A serving robot charges by backing onto a dock with sprung contacts. It needs a contact face for each pole. Positions are from the middle of one face.

- It lies on the flat floor of a recess in a plastic panel. The floor is 124 mm wide, and nothing may stand more than 5 mm out of it.
- Two M4 countersunk screws hold it, 33 mm to the left and right. Each runs through a metal sleeve, 7 mm outside, that ends level with the recess's floor; one of the two carries the current on.
- The other pole's face is centred 30 mm above or below; they must stay at least 15 mm apart.
- The dock's contact is 10 mm wide and may land 20 mm off to either side. It must not strike a screw.
- 29 V and 5 A, docked several times a day, in rooms that are mopped.
- 4,800 pieces a year.

The contact can touch anywhere within 25 mm of the middle. The screw heads, 9 mm across at 33 mm, begin at 28.5 mm, so it always meets plain metal.

I cut the strip from 4 mm brass by laser, which needs no tool, and countersink it. Brass conducts well and takes plating; 8 µm of nickel keeps the face from tarnishing in damp rooms.

The thickness follows from the screws. A 9 mm countersink over a 4.5 mm hole is 2.25 mm deep, so the head sits flush and 1.75 mm of straight hole is left to press on the sleeve. At 4 mm the strip also stays below the 5 mm limit.

It is 90 mm long with round ends, which leaves metal outside both screws and no corner to catch the dock. At 12 mm high it keeps 18 mm from the other pole. The section of 48 mm² is ample for 5 A.

The part in build123d (millimetres):

```python
"""Charging strip."""

from build123d import *

SIDES = (-1, 1)  # left, right
CLEAR = {3: 3.4, 4: 4.5, 5: 5.5, 6: 6.6, 8: 9}  # clearance holes
STRIP_L = 90
STRIP_W = 12
STRIP_T = 4
STRIP_PITCH = 66
STRIP_SINK = 9

with BuildPart() as strip:
    with BuildSketch():
        SlotOverall(STRIP_L, STRIP_W)
    extrude(amount=STRIP_T)
    with Locations([(side * STRIP_PITCH / 2, 0, STRIP_T) for side in SIDES]):
        CounterSinkHole(CLEAR[4] / 2, STRIP_SINK / 2, counter_sink_angle=90)

result = strip.part
```
